Output shaft of a small pneumatic drive, swinging 180° at three cycles a second, fitted from the front. Datum: mounting face, z rearward.
- User's lever: 5 mm g7, z −16 to −3, flat leaving 4.5 over 10 mm, away from the ports.
- Front ball bearing: 6 bore, z −2 to 3, sliding fit; it locates the shaft.
- Nylon vane hub: z 3 to 18.8, pressed on from the rear. Four keys from z 4, tips at radius 2.55: three 1.25 wide, one toward the ports 1.65. Four ribs between them, 5.88 across, centre the hub on the shaft.
- Rear ball bearing: 5 bore, z 21 to 25, floating. DIN 471 ring, 5 × 0.6, behind it, 0.15 play.
- Sensor: 4 mm square, 6 long, ending at z 34.
- Loads: 20 N sideways and 10 N endways at the tip; 174 N sideways from the air at z 12; 1.5 N m at the stops.
- 5,000 a year, 0 to 60 °C.

The air's sideways load and the torque at the stops govern together. With bearing centres 22.5 apart, 174 N bends the shaft with 174 × 11.5 × 11 / 22.5 = 978 N mm. Counting only the 5 mm core between the keyways, that is 80 MPa; the tip load adds up to 13. The 1.5 N m twists the same core at 61 MPa. Together that counts as √(93² + 3 × 61²) = 141 MPa. Stainless 303 yields at about 240, but the load reverses with every stroke, so fatigue decides: 303 endures about 240 polished and about 200 as milled. The keyways' round ends, at z 4, raise the stress by about 1.6. Bending there is 174 × 3.5 × 11 / 22.5 + 20 × 16.5 × 19 / 22.5 = 576 N mm, or 47 MPa, which makes 1.6 × √(47² + 3 × 61²) = 185 MPa. So 303 carries this, with little to spare, and it cuts well on the lathe.

A 9 mm collar, 1 thick, stops on the front inner ring. Beside it, an undercut 0.7 wide lets the grinding wheel run out. The journals are ground to 5.994 and 4.994, so the bearings slide on.

The keyways are 1.2 wide, one of them 1.6, so the keys bite by 0.05 and the vane fits at one angle only. They run out at the rear, where the vane comes on. Short cones lead into the vane and the front bearing. The flat, keyways and square are milled after turning.

The part in build123d (millimetres):

```python
"""Shaft."""

import math
from build123d import *

FRONT_L = 12
REAR_L = 11
BODY_L = FRONT_L + REAR_L
FINE_EDGE = 0.1  # chamfer on the collar
LEAD_IN = 0.3  # chamfer on the shaft ends
BOSS_H = 2
DRILL_POINT = 140
FRONT_BORE = 6
REAR_BORE = 5
OVERALL_L = 50
OUTPUT_D = 5
OUTPUT_FIT = 0.01  # g7
OUTPUT_REACH = 16
OUTPUT_OVER_FLAT = 4.5
OUTPUT_FLAT_L = 10
COLLAR_D = 9
COLLAR_T = 1
ROOT_R = 0.2
UNDERCUT_W, UNDERCUT_DEPTH = 0.7, 0.1  # run-out for the grinding wheel
JOURNAL_FIT = 0.006  # g5: the journals are this much under size
JOURNAL_END = 2.5
SPLINE_D = 5.9
SPLINE_END = 19.5
KEYS = {0: 1.2, 90: 1.6, 180: 1.2, 270: 1.2}  # degrees from +X: width; the wide one times the blade to the output flat
KEYWAY_R = 2.5
KEY_START = 4
CONE_L = 0.8  # tapers that lead into the vane and the front bearing
SQUARE, SQUARE_L = 4, 6  # rear end, for a sensor's magnet or a stop lever
CENTRE_D, CENTRE_ANGLE = 1.6, 60  # centre hole in the rear end
SHAFT_END = OVERALL_L - OUTPUT_REACH
CLIP_T = 0.6
CLIP_GROOVE_D, CLIP_GROOVE_W = 4.8, 0.7
CLIP_PLAY = 0.15  # leaves the rear bearing free; the clip only catches an overload that pulls on the shaft
CLIP_Z = BODY_L + BOSS_H + CLIP_PLAY + CLIP_T - CLIP_GROOVE_W  # where the groove begins
PAST = 1  # how far a cutting shape runs on beyond the piece


def point_length(d, angle=DRILL_POINT):
    return d / 2 / math.tan(math.radians(angle / 2))


def key_plane(angle, radius):
    """Square to a radius of the shaft, its Y along the shaft and its normal pointing out."""
    return Plane.YZ.rotated((0, 0, angle)).offset(radius)


output, journal, seat, tail = (OUTPUT_D - OUTPUT_FIT) / 2, (FRONT_BORE - JOURNAL_FIT) / 2, SPLINE_D / 2, (REAR_BORE - JOURNAL_FIT) / 2
collar_front, undercut = -BOSS_H - COLLAR_T, FRONT_BORE / 2 - UNDERCUT_DEPTH
groove_end = CLIP_Z + CLIP_GROOVE_W
with BuildPart() as shaft:
    with BuildSketch(Plane.XZ) as section:
        with BuildLine():
            Polyline(
                (0, -OUTPUT_REACH), (output - LEAD_IN, -OUTPUT_REACH), (output, LEAD_IN - OUTPUT_REACH), (output, collar_front),
                (COLLAR_D / 2 - FINE_EDGE, collar_front), (COLLAR_D / 2, collar_front + FINE_EDGE),
                (COLLAR_D / 2, -BOSS_H - FINE_EDGE), (COLLAR_D / 2 - FINE_EDGE, -BOSS_H),
                (undercut, -BOSS_H), (undercut, UNDERCUT_W - BOSS_H), (journal, UNDERCUT_W - BOSS_H),
                (journal, JOURNAL_END), (seat, JOURNAL_END + CONE_L), (seat, SPLINE_END), (tail, SPLINE_END + CONE_L),
                (tail, CLIP_Z), (CLIP_GROOVE_D / 2, CLIP_Z), (CLIP_GROOVE_D / 2, groove_end), (tail, groove_end),
                (tail, SHAFT_END - LEAD_IN), (tail - LEAD_IN, SHAFT_END),
                (CENTRE_D / 2, SHAFT_END), (0, SHAFT_END - point_length(CENTRE_D, CENTRE_ANGLE)),
                close=True,
            )
        make_face()
        fillet(section.vertices().sort_by_distance((output, collar_front, 0))[0], ROOT_R)
    revolve(axis=Axis.Z)
    on_flat = (Align.MIN, Align.CENTER, Align.MIN)
    with Locations((0, 0, -OUTPUT_REACH)), PolarLocations(OUTPUT_OVER_FLAT - OUTPUT_D / 2, 1, start_angle=-90):  # output flat, on the vane's side
        Box(output, OUTPUT_D, OUTPUT_FLAT_L, align=on_flat, mode=Mode.SUBTRACT)
    for angle, width in KEYS.items():  # keyways for the vane
        with BuildSketch(key_plane(angle, KEYWAY_R)):
            SlotCenterPoint((0, (KEY_START + SPLINE_END + CONE_L) / 2), (0, KEY_START), width)
        extrude(amount=PAST, mode=Mode.SUBTRACT)
    with Locations((0, 0, SHAFT_END - SQUARE_L)), PolarLocations(SQUARE / 2, 4):
        Box(tail, REAR_BORE, SQUARE_L, align=on_flat, mode=Mode.SUBTRACT)

result = shaft.part
```
